- Front wall of the sheet hood over a robot controller. It also carries two saddles for the robot's hanging cable.
- Datum: middle of the wall's lower outer edge, on the shelf. x to the right, z up, y inward.
- The hood's top and ends are one bent sheet, 446 mm wide and 298 mm high inside, with 2 mm inner bend radii. The wall is welded into it.
- The shelf's M5 screws come up from below at x = ±155, y = 22.
- The controller's face stands at y = 33.
- Saddle screws, M5, from outside: x = -47, z = 40 and x = -182, z = 130.
- The cable is some 2.1 m long and moves with a 300 mm lift.
- No access behind the wall once the hood is on. 50 a year.

Since nobody can reach behind the wall, every screw needs a captive nut. Sheet of 2 mm holds pressed-in M5 nuts, so I cut four 6.4 mm holes for them: two in the wall for the saddles, and two in the bottom flange for the screws from the shelf.

The wall is 446 x 298 mm and fits inside the hood's bent sheet. Its two upper corners are rounded to 2 mm, to follow the bends there. One flange, 31 mm deep, is turned inward at the bottom. It carries the nuts at y = 22 and ends 2 mm short of the controller.

DC01 takes the bend and the welds easily. The blank is laser-cut, bent once, and powder coated with the rest of the hood.

The model, in build123d:

```python
"""Hood front. Here x points inward, y to the left and z up; the brief's datum lies at (-160, 0, 300)."""

import math
from types import SimpleNamespace
from build123d import *

PANEL_T = 2
BOX_X0, BOX_X1, BOX_Y0, BOX_Y1, BOX_Z0, BOX_Z1 = -190, 260, 345, 665, 300, 600
HOOD_FLANGE = 31
HOOD_TIES = ((-25, 340), (-160, 430))
SADDLE_SCREW = 13
UNDER = (Align.CENTER, Align.CENTER, Align.MAX)
FLIP = Rot(180, 0, 0)
Y = Vector(0, 1, 0)
Z = Vector(0, 0, 1)


def sin(degrees):
    return math.sin(math.radians(degrees))


def tan(degrees):
    return math.tan(math.radians(degrees))


def figure(points):
    """A flat face through (x, y) corners; a third number rounds the corner, or chamfers it if it is negative."""
    corners = []
    for before, here, after in zip(points[-1:] + points[:-1], points, points[1:] + points[:1]):
        p, size = Vector(here[:2]), here[2] if len(here) > 2 else 0
        a, b = (Vector(before[:2]) - p).normalized(), (Vector(after[:2]) - p).normalized()
        half = a.get_angle(b) / 2
        back = size / tan(half) if size > 0 else -size
        crown = p + (a + b).normalized() * (size / sin(half) - size) if size > 0 else None
        corners.append((p + a * back, crown, p + b * back))
    edges = []
    for (start, crown, end), following in zip(corners, corners[1:] + corners[:1]):
        if (end - start).length > 1e-6:
            edges.append(Edge.make_line(start, end) if crown is None else Edge.make_three_point_arc(start, crown, end))
        if (following[0] - end).length > 1e-6:
            edges.append(Edge.make_line(end, following[0]))
    face = Face(Wire(edges))
    return face if face.normal_at().Z > 0 else -face


def folded(line, t, radius=None):
    """The edge view of a bent sheet: line runs along one of its faces, and the metal lies to the left of it."""
    radius, points = radius or t, [Vector(p) for p in line]
    normals = [Z.cross((b - a).normalized()) for a, b in zip(points, points[1:])]
    near, far = [], []
    for p, a, b in zip(points, normals[:1] + normals, normals + normals[-1:]):
        turn, q = a.cross(b).Z, p + (a + b) * (t / (1 + a.dot(b)))
        radii = (0, 0) if abs(turn) < 1e-9 else (radius + t, radius) if turn > 0 else (radius, radius + t)
        near.append((p.X, p.Y, radii[0]))
        far.append((q.X, q.Y, radii[1]))
    return figure(near + far[::-1])


def facing(point, out, x=None):
    """A place on a face, its z pointing out of the metal."""
    return Location(Plane(origin=point, z_dir=out, x_dir=x))


def grid_of(xs, ys, z, down=False):
    return [Pos(x, y, z) * (FLIP if down else Pos()) for x in xs for y in ys]


def both(size):
    return (-size, size)


def within(frame, places):
    return [frame * place for place in places]


def plain(places, d, depth, sink=0, flat=False, ream=False, through=True):
    """A set of like holes. sink: diameter of a 90 degree countersink; flat: a counterbore."""
    return SimpleNamespace(places=places, d=d, depth=depth, sink=sink, flat=flat, ream=ream, through=through and not flat, pitch=0)


def drill(*sets):
    """Cuts sets of holes into the part that is being built."""
    for h in sets:
        with Locations(*h.places):
            Cylinder(h.d / 2, h.depth, align=UNDER, mode=Mode.SUBTRACT)
            if h.pitch and not h.through:
                Cylinder((h.d - h.pitch) / 2, h.depth + 2 * h.pitch, align=UNDER, mode=Mode.SUBTRACT)
            if h.sink:
                with Locations((0, 0, 0.3)):
                    Cone(h.d / 4, h.sink / 2 + 0.3, h.sink / 2 + 0.3 - h.d / 4, align=UNDER, mode=Mode.SUBTRACT)


def saddle_bolts(saddles, z=0):
    return [saddle * Pos(0, SADDLE_SCREW, z) for saddle in saddles]


BOX_L, BOX_W = BOX_X1 - BOX_X0, BOX_Y1 - BOX_Y0
BOX_MID = Pos((BOX_X0 + BOX_X1) / 2, (BOX_Y0 + BOX_Y1) / 2, 0)
BOX_FRAME = BOX_MID * Rot(0, 0, 90)
CLINCH_HOLE = 6.4
HOOD_SIDE_LINE = [(-BOX_W / 2, BOX_Z1 - PANEL_T), (-BOX_W / 2, BOX_Z0), (HOOD_FLANGE - BOX_W / 2, BOX_Z0)]
HOOD_BOLT_Y = BOX_L / 2 - 70
HOOD_SADDLES = [facing((x, BOX_Y0, z), -Y, -Z) for x, z in HOOD_TIES]


def hood_bolts(z):
    return grid_of(both(BOX_W / 2 - HOOD_FLANGE + 9), both(HOOD_BOLT_Y), z, down=True)


def hood_side():
    with BuildPart() as side:
        extrude(Plane.XZ * folded(HOOD_SIDE_LINE, PANEL_T), BOX_L / 2 - PANEL_T, both=True)
        fillet(side.edges().filter_by(Axis.X).group_by(Axis.Z)[-1], PANEL_T)
        drill(plain(hood_bolts(BOX_Z0)[:2], CLINCH_HOLE, PANEL_T))
    return side.part


with BuildPart() as front:
    add(hood_side())
    drill(plain(within(BOX_FRAME.inverse(), saddle_bolts(HOOD_SADDLES)), CLINCH_HOLE, PANEL_T))

result = front.part
```
